A bellows tube on the back of each finger curls it by pushing against a flexible spine. You design the spine's last link, which holds the tube's closed end. Datum: x = 0 lies 3.5 mm beyond the tube's last fold, x toward the fingertip; heights from the cloth.

- Tube axis at 13.5 mm height. Neck 12 mm across from x = -3.5 to 0.5; soft blown head 14 mm across from there to 4.5; folds 20 mm across from -17.5 to -3.5.
- The link before has a dovetail pocket in its underside, from x = -23 to -16.5, 12.5 mm wide narrowing to 10, and 2 mm deep. Its roof is broken by a coring of 5 x 2.4 mm and by a slit 1.2 mm wide, which the tongue must lap and weld shut. The joint must hold for life.
- Thrust 19 N at 1 bar; pull on the head up to 14 N when the tube is under vacuum, at skin warmth.
- Bends 48 degrees under the folds.
- Glued to cloth that is at least 20 mm wide at x = 0 and ends at about x = 15.
- Fitted over the finished tube from its closed end; 100,000 a year.

The link must flex, grip and weld, so it is one injection moulding in TPU of Shore A 70. It has a dovetail tongue that fills the pocket, a 2 mm strip and a block 14 mm long. The strip passes 1.5 mm below the folds and carries 19 N on some 33 mm², about 0.6 MPa. The weakest section is the tongue's neck, 10 x 2 mm, with 0.95 MPa. The tongue has 73 mm² in plan; with only half of it welded, the stress is 0.5 MPa.

The block starts with an unbroken ring 4.5 mm long, bored 11.8 mm. The head stretches it by 14 / 11.8 - 1 = 19% on the way in, helped by a lead-in from 13.4 mm, and then catches 1.1 mm a side behind it. I expect about 17 N of hold when warm, to be proved by a pull test.

Behind the ring is a 14.2 mm chamber, cored from the cloth's side through an opening 13.4 mm wide. The soft TPU strips off that 0.4 mm undercut. The roof over the chamber is only 0.9 mm thick.

The part in FreeCAD (millimetres):

```python
"""Spine tip."""

import math

import FreeCAD as App
import Part
from FreeCAD import Vector

FOLDS, FOLD_PITCH = 4, 3.5
ROOT_D = 12
ROOT_R = 0.5
SECTION_L = FOLDS * FOLD_PITCH
COLLAR_L, BLOCK_L = 8, 14
NECK_L = COLLAR_L - 2 * ROOT_R  # the folds on both sides bear on a collar's faces
PITCH = SECTION_L + NECK_L
GAP_L = PITCH - COLLAR_L
BLOCK_END = BLOCK_L - COLLAR_L / 2
SPINE_W, SPINE_T = 17, 2  # the strip carries the whole thrust, 19 N at 1 bar, with 0.6 MPa
SPINE_EDGE_R, SPINE_BLEND, SPINE_DRAFT = 1, 1.5, 1
AXIS_H, COLLAR_H = 13.5, 21.5  # from the fabric up to the axis of the bellows and to the crowns of the links
CROWN_W, HAUNCH_W, HAUNCH_H, CROWN_R = 7.5, 15.5, 17.5, 3  # a crown has a flat top and two facets down each side
SEAM_H, SEAM_W, SEAM_PROUD = 12.5, 0.4, 0.15  # the mould's parting line, along the flanks and round both ends
COLLAR_BORE = ROOT_D - 0.2  # each collar hugs the tube
RING_L, CHAMBER_D, END_WALL = 4.5, 13.4, 2.5  # each end block is a ring, a chamber and an end wall
HEAD_D = 14
HEAD_L = 4
HEAD_CHAMBER_D = HEAD_D + 0.2  # the tip block's chamber widens round the head, and strips off its core
RING_MOUTH_D, RING_LEAD_L = 13.4, 1.4  # the end blocks are not slit: each is pushed over its flange or head by a lead-in
RING_END = RING_L - COLLAR_L / 2
HEAD_END = RING_END + HEAD_L
JOINT_X = COLLAR_L / 2 + 0.5  # the next strip starts at a collar's foot, so that all that bends is unbroken
TONGUE_L, TONGUE_NECK, TONGUE_W, TONGUE_R = 6.5, 10, 12.5, 1  # it ends in a dovetail, welded into the underside of that collar or of the base block


def prism(points, direction):
    """The closed polygon through the points, extruded."""
    return Part.Face(Part.makePolygon(points + points[:1])).extrude(direction)


def spine_gap():
    """The room of the folds, from the strip up between the last collar and the tip block."""
    lean = math.tan(math.radians(SPINE_DRAFT))
    foot, top = (GAP_L / 2 + lean * (z + SPINE_T - AXIS_H) for z in (0, COLLAR_H))
    side = [(-foot, 0), (foot, 0), (top, COLLAR_H), (-top, COLLAR_H)]
    gap = prism([Vector(x - PITCH / 2, -SPINE_W, SPINE_T + z) for x, z in side], Vector(0, 2 * SPINE_W, 0))
    feet = [e for e in gap.Edges if e.BoundBox.YLength > SPINE_W and e.CenterOfMass.z < SPINE_T + 1]
    return gap.makeFillet(SPINE_BLEND, feet)


def spine_bore(past=1):
    """The room of the tube's neck through the ring of the tip block, with a lead-in to the ring."""
    face, bore, mouth = COLLAR_L / 2, COLLAR_BORE / 2, RING_MOUTH_D / 2
    along = Vector(1, 0, 0)
    neck = Part.makeCylinder(bore, face + past + HEAD_END, Vector(-face - past, 0, AXIS_H), along)
    flare = Part.makeCone(mouth, bore, RING_LEAD_L, Vector(-face, 0, AXIS_H), along)
    lead = Part.makeCylinder(mouth, past, Vector(-face - past, 0, AXIS_H), along)
    return neck.fuse([flare, lead])


def spine_chamber():
    """What is cored out of the tip block from the cloth's side, for the tube's head."""
    length = BLOCK_L - RING_L - END_WALL
    head = Part.makeCylinder(HEAD_CHAMBER_D / 2, length, Vector(RING_END, 0, AXIS_H), Vector(1, 0, 0))
    way_in = Part.makeBox(length, CHAMBER_D, AXIS_H, Vector(RING_END, -CHAMBER_D / 2, 0))
    return head.fuse(way_in)


def seam():
    """The parting line round the tip block."""
    start = -PITCH / 2 + (GAP_L + 3 * SPINE_EDGE_R) / 2
    end = BLOCK_END + SEAM_PROUD
    width = SPINE_W + 2 * SEAM_PROUD
    plate = Part.makeBox(end - start, width, SEAM_W, Vector(start, -width / 2, SEAM_H - SEAM_W / 2))
    corners = [e for e in plate.Edges if e.BoundBox.XLength < 0.01 and e.BoundBox.YLength < 0.01 and e.CenterOfMass.x > 0]
    return plate.makeFillet(SPINE_EDGE_R + SEAM_PROUD, corners)


def spine():
    """The end of the spine: tip block and strip, from the middle of the last collar on."""
    flank = [(SPINE_W / 2 - SEAM_H * math.tan(math.radians(SPINE_DRAFT)), 0), (SPINE_W / 2, SEAM_H), (HAUNCH_W / 2, HAUNCH_H), (CROWN_W / 2, COLLAR_H)]
    section = flank + [(-y, z) for y, z in reversed(flank)]
    body = prism([Vector(-PITCH, y, z) for y, z in section], Vector(PITCH + BLOCK_END, 0, 0))
    body = body.makeFillet(CROWN_R, [e for e in body.Edges if e.BoundBox.XLength > PITCH and e.CenterOfMass.z > SPINE_T])
    body = body.cut(spine_gap())

    # the rims of the gap and of the end face
    rims = []
    for e in body.Edges:
        c = e.CenterOfMass
        if c.x < 1 - PITCH or c.z < SPINE_T / 2:
            continue
        if abs(c.y) < 1 and c.z < SEAM_H:  # the smooth edges of the blends, across the strip
            continue
        if c.z < SEAM_H / 2 or e.BoundBox.XLength < SPINE_EDGE_R:
            rims.append(e)
    body = body.makeFillet(SPINE_EDGE_R, rims)

    return body.fuse(seam()).cut(spine_bore()).cut(spine_chamber())


def tongue(x):
    """The dovetail at the start of a strip, which lies under the collar at x."""
    side = [(x + JOINT_X, TONGUE_NECK / 2), (x + JOINT_X - TONGUE_L, TONGUE_W / 2)]
    plan = side + [(along, -y) for along, y in reversed(side)]
    dovetail = prism([Vector(along, y, 0) for along, y in plan], Vector(0, 0, SPINE_T))
    tips = [e for e in dovetail.Edges if e.BoundBox.YLength < 0.01 and e.CenterOfMass.x < x]
    return dovetail.makeFillet(TONGUE_R, tips)


# the strip starts at the foot of the last collar
collar = Part.makeBox(JOINT_X + 1, 2 * SPINE_W, COLLAR_H + 2, Vector(-PITCH - 1, -SPINE_W, -1))
moulding = spine().cut(collar).fuse(tongue(-PITCH))

result = moulding.removeSplitter()
Part.show(result)
```
